300 of these are needed a year, three to a glove that senses finger bend. Each anchors the front of a soft silicone strip to the last phalanx of a long finger. The strip's rear end is free to slide and is drawn back by an elastic cord.

Taking the middle of the strip's section as datum:
- The strip is 15 wide and 5 thick, with a rounded notch 1 mm deep in each edge where the part sits. Along its top, between two rails 2 mm wide, runs a channel 11 wide and 1.3 deep with lenses in it. It must not slip through at a pull of 4.2 N toward the hand.
- The finger is 17 mm thick here, and its tip is 9 to 13 mm ahead. The part goes on and off over the fingertip and must not roll.
- At least the front 6 mm of the fingertip stays bare.
- A 0.6 mm wire on each side runs back to a guide 10.3 mm out and 3 mm below the datum. It must come out without being cut.

Friction alone is a poor hold on a slippery strip, so the slot locks into the notches. It is 14.9 × 4.8, slightly under the strip, and a ridge runs all round inside. At the sides the ridge stands 1.3 high and fills the 1 mm notches with some squeeze. Above and below it stands 0.4 and presses the strip from 5 to 4 mm at its two rails. Between them the strip is only 3.7 thick and isn't squeezed, so the hold rests mainly on the notches.

The ring has a 17 bore with a flat pressed 0.8 into it by the frame's floor, against rolling. Because it goes on over the fingertip, its opening can be small: 60 degrees, about 8 mm between the tips, which keeps the arms well round the finger against the pull. They taper from 1.8 to about 1.0.

The eyelets sit in line with the next wire guide and have 0.45 slits. PETG, printed flat, puts the layers in the plane in which the arms bend.

CAD program (build123d, mm):

```python
"""Medium outer clip."""

import math
from functools import cache
from build123d import *

STRIP_W, STRIP_T = 15, 5
FRAME_W, FRAME_H, FRAME_R = 18, 8.2, 1.4
MIDDLE_CLIP_L = 4.6
OUTER_CLIP_L = 3.6
GRIP_SLOT = (STRIP_W - 0.1, STRIP_T - 0.2)
RIDGE_L, RIDGE_H = 2.6, (1.3, 0.4)  # a ridge all round a gripping slot fills the strip's notches and squeezes it from 5 to 4 thick
LEAD_IN, SLOT_LEAD_IN = 0.3, 0.5
EYE_D, EYE_BORE, EYE_Y, EYE_Z = 3.6, 1.6, 10.3, -3
EYE_SLIT = 0.45  # a wire is pressed in through it, so that a ring can be changed for another size
RING_L, RING_FLAT = 3.6, 0.8  # the frame's floor flattens the bore, so the ring can't roll on the finger
OUTER_OPENING = 60
RING_WALL, RING_TAPER = 1.35, 0.45  # at the sides, and how much more it is at the frame and less at the palm
RING_BLEND = 0.4  # where each arm runs into the frame
OUTER_BORES = {"small": 14, "medium": 17, "large": 19}


def grip_ridge():
    with BuildPart() as throat:
        for x, share in ((-RIDGE_L / 2, 0), (0, 1), (RIDGE_L / 2, 0)):
            with BuildSketch(Plane.YZ.offset(x)):
                Rectangle(*(size - 2 * share * height for size, height in zip(GRIP_SLOT, RIDGE_H)))
        loft(ruled=True)
    with BuildPart() as ridge:
        Box(RIDGE_L, *(size + SLOT_LEAD_IN for size in GRIP_SLOT))
        add(throat.part, mode=Mode.SUBTRACT)
    return ridge.part


def ring_drop(bore):
    """From the middle of the strip down to the middle of the finger."""
    return FRAME_H / 2 + bore / 2 - RING_FLAT


def open_ring(bore, opening):
    """Along x from its rear face, with the opening below, between two round tips."""
    tip_wall = RING_WALL - RING_TAPER * math.cos(math.radians(opening / 2))
    reach = bore * math.tan(math.radians(opening / 2))
    with BuildPart() as ring:
        with BuildSketch(Plane.YZ):
            with Locations((0, RING_TAPER)):
                Circle(bore / 2 + RING_WALL)
            Circle(bore / 2, mode=Mode.SUBTRACT)
        extrude(amount=RING_L)
        chamfer(ring.edges().filter_by(GeomType.CIRCLE).group_by(SortBy.RADIUS)[0], LEAD_IN)
        with BuildSketch(Plane.YZ):
            Polygon((0, 0), (-reach, -bore), (reach, -bore), align=None)
            with PolarLocations((bore + tip_wall) / 2, 2, -90 - opening / 2, opening, endpoint=True):
                Circle(tip_wall / 2 + 0.05, mode=Mode.SUBTRACT)
        extrude(amount=RING_L, mode=Mode.SUBTRACT)
    return ring.part


def ringed_frame(bore, length, height, opening):
    """A solid frame with a slit eyelet on each side and an open ring underneath, all flush at the rear."""
    rear, ring = Plane.YZ.offset(-length / 2), open_ring(bore, opening)
    with BuildPart() as frame:
        with BuildSketch(rear):
            with Locations((0, (height - FRAME_H) / 2)):
                RectangleRounded(FRAME_W, height, FRAME_R)
            with Locations((0, EYE_Z + 0.2)):
                Rectangle(2 * EYE_Y, FRAME_H + 2 * EYE_Z + 0.4)
        extrude(amount=length)
        with BuildSketch(rear):
            with Locations((EYE_Y, EYE_Z), (-EYE_Y, EYE_Z)):
                Circle(EYE_D / 2)
        extrude(amount=MIDDLE_CLIP_L)
        with BuildSketch(rear):
            with Locations((EYE_Y, EYE_Z), (-EYE_Y, EYE_Z)):
                Circle(EYE_BORE / 2)
                Rectangle(EYE_SLIT, EYE_D, align=(Align.CENTER, Align.MIN))
        extrude(amount=MIDDLE_CLIP_L, mode=Mode.SUBTRACT)
        with Locations((-length / 2, 0, -ring_drop(bore))):
            add(ring)
        roots = [edge for edge in frame.edges().filter_by(Axis.X).filter_by_position(Axis.Z, -FRAME_H / 2 - 0.01, -FRAME_H / 2 + 0.01) if abs(edge.length - RING_L) < 0.01]
        fillet(roots, RING_BLEND)
    return frame.part


@cache
def outer_clip(bore):
    ridge = grip_ridge()
    with BuildPart() as clip:
        add(ringed_frame(bore, OUTER_CLIP_L, FRAME_H, OUTER_OPENING))
        for x, grow in ((-OUTER_CLIP_L / 2, LEAD_IN), (-RIDGE_L / 2, 0), (RIDGE_L / 2, 0), (OUTER_CLIP_L / 2, LEAD_IN)):
            with BuildSketch(Plane.YZ.offset(x)):
                Rectangle(*(size + 2 * grow for size in GRIP_SLOT))
        loft(ruled=True, mode=Mode.SUBTRACT)
        add(ridge)
    return clip.part


result = outer_clip(OUTER_BORES['medium'])
```
